- Closes one end of a spring can and passes the spring's pull to a rod end on the can's axis.
- Pull: 2.3 to 6.9 kN, changing with every move of the machine.
- Can: steel tube, 120 mm outside, 112 mm bore, cold drawn and not machined inside. Four 9 mm holes for M8 screws at 45°, 135°, 225° and 315°, 15 mm from the tube's end.
- Rod end: M20 × 1.5 shank on the axis, threaded to 30 mm inside the tube's end, with a lock nut outside.
- Inside, a flat piston comes to 34 mm from the tube's end. Its face is solid outside a 20 mm hole.
- For fitting and removing the whole, closed can, two screws worked from outside must push that piston back against the full spring.
- The spring never goes slack in the can: with the piston resting on the cap it is still 68 mm shorter than when free, and pushes with 2.1 kN.
- Ten a year, indoors.

The cap is a plug that carries 6.9 kN from four radial screws to a central thread. I turn it from 6061-T6, 30 mm thick. That engages all of the rod end's available thread and still leaves 4 mm to the piston.

Its diameter is 110.8 mm. The tube's bore stays as drawn, so the 1.2 mm of play lets the cap enter any tube; the screws, not the fit, carry the load. Each M8 takes 6.9 / 4 = 1.7 kN in shear, which presses on the 4 mm tube wall with 1,730 / (4 × 8) = 54 MPa. Their threads run about 17 mm into the rim at mid-thickness.

Two M10 threads go right through on a 76 mm circle for the jacking screws. There they meet the solid part of the piston's face. They stand at 90° and 270°, between the radial holes, so no drillings meet.

The jacking screws unload the rod end, never the cap: their push comes back on the four M8 screws. Whoever takes those out lets the cap fly with at least 2.1 kN behind it, and a plain cap gives no warning of that. So its outer face is engraved "SPRING LOADED - OPEN ONLY IN A PRESS", in letters 5 mm high and 0.3 mm deep round the rim, where the heads of the jacking screws don't cover them. With the can off the machine and the jacking screws backed off, the rod end and lock nut on the piston's rod, at the can's far end, must come off first. Left on, they catch on that end after 34 mm: the cap comes loose, but the rod still holds the spring with half of its 2.1 kN. With them off, the press must follow the cap for 68 mm, until the spring is slack.

The model, in FreeCAD:

```python
"""Can cap. z counts from the middle of the rod end's eye into the can: the tube's end, flush with the cap's outer face, is z = 48."""

import math

import FreeCAD as App
import Part
from FreeCAD import Vector

LEAD_IN = 0.5  # chamfer on bores, spigots and shaft ends
PITCH = {3: 0.5, 4: 0.7, 5: 0.8, 6: 1, 8: 1.25, 10: 1.5, 12: 1.75, 16: 2}


def polar(r, angle):
    return r * math.cos(math.radians(angle)), r * math.sin(math.radians(angle))


def circle_of(pcd, count, start=0):
    return [polar(pcd / 2, start + 360 * k / count) for k in range(count)]


def tap_drill(m):
    return round(m - PITCH[m] + 0.001, 1)


EYE_THREAD = (20, 1.5)
CAN_TUBE = (120, 4)
CAN_ENDS = (48, 548)
CAN_CAP_T = 30
CAN_BORE, CAN_SCREWS, JACKING_PCD = CAN_TUBE[0] - 2 * CAN_TUBE[1], (45, 135, 225, 315), 76
CAN_PLAY = 1.2  # of cap, gland and piston, on the diameter: the tube's bore is left as drawn
CAN_SCREW_Z = CAN_ENDS[0] + CAN_CAP_T / 2
WARNING, WARNING_R, LETTER_STEP = "SPRING LOADED - OPEN ONLY IN A PRESS", 47, 6  # radius of the letters' feet, outside the jacking screws' heads; degrees from letter to letter
LETTER, STROKE = (3, 5), (0.6, 0.3)  # width and height between the strokes' middles; a stroke's width and depth
STROKES = {" ": "", "-": "46", "A": "14863 46", "D": "178621", "E": "9713 46", "G": "971365", "I": "82", "L": "713", "N": "1739", "O": "17931",
           "P": "17964", "R": "179643", "S": "974631", "Y": "75 952"}  # the engraver's paths, from key to key of a number pad with 7 at the top left


def can_screws(z):
    m, length = 8, 18
    depth = math.ceil(length + 2.5 * PITCH[m])
    holes = []
    for angle in CAN_SCREWS:
        start = Vector(*polar(CAN_BORE / 2, angle), z)
        inward = Vector(*polar(-1, angle), 0)
        holes.append(Part.makeCylinder(m / 2, length, start, inward))
        holes.append(Part.makeCylinder(tap_drill(m) / 2, depth, start, inward))
    return holes


def lettering(text, r):
    """Engraved strokes that read clockwise round the origin."""
    wide, high = LETTER
    strokes = []
    for k, letter in enumerate(text):
        angle = ((len(text) - 1) / 2 - k) * LETTER_STEP
        turn = App.Rotation(Vector(0, 0, 1), angle)
        for path in STROKES[letter].split():
            points = []
            for key in path:
                y, x = divmod(int(key) - 1, 3)
                points.append(turn.multVec(Vector((x - 1) * wide / 2, r + y * high / 2, 0)))
            for a, b in zip(points, points[1:]):
                stroke = Part.makeBox((b - a).Length, STROKE[0], STROKE[1], Vector(0, -STROKE[0] / 2, -STROKE[1]))
                stroke.rotate(Vector(0, 0, 0), Vector(0, 0, 1), math.degrees(math.atan2(b.y - a.y, b.x - a.x)))
                stroke.translate(a)
                strokes.append(stroke)
    return strokes[0].multiFuse(strokes[1:]).removeSplitter()


def make_can_cap():
    face = Vector(0, 0, CAN_ENDS[0])
    cap = Part.makeCylinder((CAN_BORE - CAN_PLAY) / 2, CAN_CAP_T, face)
    cap = cap.makeChamfer(LEAD_IN, [e for e in cap.Edges if isinstance(e.Curve, Part.Circle)])

    holes = [Part.makeCylinder(EYE_THREAD[0] / 2, CAN_CAP_T, face)]
    holes += [Part.makeCylinder(10 / 2, CAN_CAP_T, Vector(x, y, CAN_ENDS[0])) for x, y in circle_of(JACKING_PCD, 2, 90)]
    holes += can_screws(CAN_SCREW_Z)
    for hole in holes:
        cap = cap.cut(hole)

    # the radial screws always hold back a loaded spring
    warning = lettering(WARNING, WARNING_R)
    under = App.Placement(face, App.Rotation(Vector(1, 0, 0), 180))
    return cap.cut(warning.transformed(under.toMatrix())).removeSplitter()


result = make_can_cap()
Part.show(result)
```
